House the controls of a heat press, 2,000 a year, indoors. Datum: lower front edge at mid-width; x forward, y right, z up, s up the front, which leans 14° forward. Front (y, s): M4 mountings (±58, 22), (±58, 140); M4 relay screws (0, 71), (0, 119); earth screw (23, 20); lead grommet (6, 16). Left side (x, z): M4 transformer screws (-31, 69), (-31, 129); 20 mm conduit (-38, 37). Right: 22 x 28 mm switch (-30, 125); 12 mm fuse (-34, 75); 16 mm gland (-37, 32). Floor (x, y): earth stud (-35, 35). The top faces the user from s = 175. Measured back from there: 22 x 54 mm display at 71; 8 mm keys at 41, y = -24, -8, 8; board fixings at 23 and 89, y = ±49. The back, at x = -67, takes a removable cover, with M4 fixings at y = ±62, z = 11 and 186.

Everything mounts on walls, so I fold one sheet into five sides and leave the back open for wiring. The steel is 1.2 mm DC01: soft enough to bend to a 1.2 mm inside radius, and thick enough for pressed-in nuts, studs and standoffs.

The box is 148 mm wide, which leaves 16 mm outside the front mountings. The top stands square to the leaning front, so it tilts 14° towards the user and still folds as a plain right angle. It rises to 197 mm at the back.

Lips 22 mm deep at the back's top and bottom carry the cover's nuts at mid-depth and leave about 153 mm of opening for hands and parts. Key holes are 9 mm, for 0.5 mm round each key.

The blank is laser cut with all its holes. Lips are folded first, then the sides, then top and bottom between them. The corner seams are welded and dressed before powder coating.

The model, in CadQuery:

```python
"""Box. The sides are welded to the top, the bottom and the lips along their whole seams; the beads are not drawn"""

from math import atan2, cos, degrees, dist, radians, sin, tan
import cadquery as cq

SHEET, SHEET_R = 1.2, 1.2  # sheet thickness, and the inside bend radius
SEAM = 0.2  # gap between folded flanges
CLEAR = {3: 3.4, 4: 4.5, 6: 6.6, 8: 9}


def polar(start, length, angle):
    return start[0] + length * cos(radians(angle)), start[1] + length * sin(radians(angle))


def heading(start, end):
    return degrees(atan2(end[1] - start[1], end[0] - start[0]))


def meet(a, angle_a, b, angle_b):
    """Where the line through a meets the line through b."""
    return polar(a, dist(a, b) * sin(radians(angle_b - heading(a, b))) / sin(radians(angle_b - angle_a)), angle_a)


LEAD_HOLE_D = 8
FITTING_HOLE = 20.5
BOX_LEAN = 14
BOX_FRONT = 175
BOX_DEPTH = 67
BOX_W = 148
LIP = 22
BOX_NOSE = polar((0, 0), BOX_FRONT, 90 - BOX_LEAN)
BOX_PEAK = meet(BOX_NOSE, -BOX_LEAN, (-BOX_DEPTH, 0), 90)
MOUNT_HOLES = [(y, s) for y in (-58, 58) for s in (22, 140)]
RELAY_S = 95
RELAY_PITCH = 47.6
RELAY_HOLES = [(0, RELAY_S + s * RELAY_PITCH / 2) for s in (-1, 1)]
LEAD_IN = (6, 16)
FRAME_EARTH = (23, 20)
TRANSFORMER_AT, TRANSFORMER_PITCH, BOX_INLET = (-31, 99), 60, (-38, 37)
ROCKER_AT, ROCKER_CUT, FUSE_AT, CORD_AT, EARTH_AT = (-30, 125), (22, 28), (-34, 75), (-37, 32), (-35, 35)
BACK_HOLES = (124, 175)
WINDOW = (22, 54)
WINDOW_X = -15
KEY_D = 8
KEY_X = 15
KEY_Y = -8
KEY_PITCH = 16
KEYS = [(KEY_X, KEY_Y + k * KEY_PITCH) for k in (-1, 0, 1)]
BOARD_HOLES = (66, 98)
CLINCH_HOLE, STANDOFF_HOLE = 5.4, 4.2


def grid(size):
    return [(sx * size[0] / 2, sy * size[1] / 2) for sx in (-1, 1) for sy in (-1, 1)]


lean_cos, lean_sin = cos(radians(BOX_LEAN)), sin(radians(BOX_LEAN))
top_middle = polar(BOX_NOSE, dist(BOX_NOSE, BOX_PEAK) / 2, 180 - BOX_LEAN)
BOX_FACE = cq.Plane((0, 0, 0), (0, 1, 0), (lean_cos, 0, -lean_sin))
BOX_TOP = cq.Plane((top_middle[0], 0, top_middle[1]), (lean_cos, 0, -lean_sin), (lean_sin, 0, lean_cos))
BOX_BACK = cq.Plane((-BOX_DEPTH, 0, BOX_PEAK[1] / 2), (0, -1, 0), (-1, 0, 0))


def folded(plane, points, thickness, radius):
    """Section of a folded strip: the points are its outside corners, taken anticlockwise."""
    angles = [heading(a, b) for a, b in zip(points, points[1:])]
    ends = [(points[0], angles[0])]  # ends of the straight runs, with their headings
    for corner, a, b in zip(points[1:], angles, angles[1:]):
        run = (radius + thickness) * tan(radians((b - a) % 360 / 2))
        ends += [(polar(corner, -run, a), a), (polar(corner, run, b), b)]
    ends.append((points[-1], angles[-1]))
    outside = [p for p, _ in ends]
    inside = [polar(p, thickness, angle + 90) for p, angle in reversed(ends)]

    section = cq.Workplane(plane).moveTo(*outside[0])
    for side in (outside, inside):
        if side is inside:
            section = section.lineTo(*side[0])
        for k, point in enumerate(side[1:]):
            section = section.tangentArcPoint(point, relative=False) if k % 2 else section.lineTo(*point)
    return section.close()


half, bend = BOX_W / 2, SHEET + SHEET_R
heel, low_lip, top_lip = (-BOX_DEPTH, 0), (-BOX_DEPTH, LIP), (-BOX_DEPTH, BOX_PEAK[1] - LIP)
foot = bend * tan(radians(45 - BOX_LEAN / 2))  # where the bottom bend leaves the front
floor_start, roof_start = (-bend - 1, 0), polar(BOX_NOSE, bend + 1, 180 - BOX_LEAN)

# bottom, front and top, with the lips for the back cover
box = folded("XZ", [low_lip, heel, (0, 0), BOX_NOSE, BOX_PEAK, top_lip], SHEET, SHEET_R).extrude(half - bend, both=True)
for strip in ([low_lip, heel, floor_start], [roof_start, BOX_PEAK, top_lip]):
    box = box.union(folded("XZ", strip, SHEET, SHEET_R).extrude(half - SHEET - SEAM, both=True))

# the bends to the sides
bend_plane = cq.Plane(BOX_FACE.toWorldCoords((0, foot)), BOX_FACE.xDir, -BOX_FACE.yDir)
box = box.union(
    folded(bend_plane, [(half, -2 * bend), (half, 0), (-half, 0), (-half, -2 * bend)], SHEET, SHEET_R)
    .extrude(foot + bend - BOX_FRONT)
)

root = polar((0, 0), bend, 180 - BOX_LEAN)
side_points = [heel, meet(root, 90 - BOX_LEAN, heel, 0), polar(root, BOX_FRONT, 90 - BOX_LEAN), BOX_PEAK]
for offset in (half - SHEET, -half):
    box = box.union(cq.Workplane("XZ").workplane(offset=offset).polyline(side_points).close().extrude(SHEET))

near, far = cq.Plane.named("XZ", (0, -half, 0)), cq.Plane.named("XZ", (0, half - SHEET, 0))
floor = cq.Plane.named("XY", (0, 0, SHEET))
feet = [polar(TRANSFORMER_AT, s * TRANSFORMER_PITCH / 2, 90) for s in (-1, 1)]
for plane, places, d in ((near, feet, CLEAR[4]), (near, [BOX_INLET], FITTING_HOLE), (far, [FUSE_AT], 12.5), (far, [CORD_AT], 16.5),
                         (BOX_FACE, MOUNT_HOLES, CLINCH_HOLE), (BOX_FACE, RELAY_HOLES + [FRAME_EARTH], CLEAR[4]), (BOX_FACE, [LEAD_IN], LEAD_HOLE_D),
                         (BOX_TOP, KEYS, KEY_D + 1), (BOX_TOP, grid(BOARD_HOLES), STANDOFF_HOLE),
                         (BOX_BACK, grid(BACK_HOLES), CLINCH_HOLE), (floor, [EARTH_AT], 4)):
    box = box.cut(cq.Workplane(plane).pushPoints(places).circle(d / 2).extrude(-SHEET))
for plane, place, size in ((far, ROCKER_AT, ROCKER_CUT), (BOX_TOP, (WINDOW_X, 0), WINDOW)):
    box = box.cut(cq.Workplane(plane).pushPoints([place]).rect(*size).extrude(-SHEET))

result = box
```
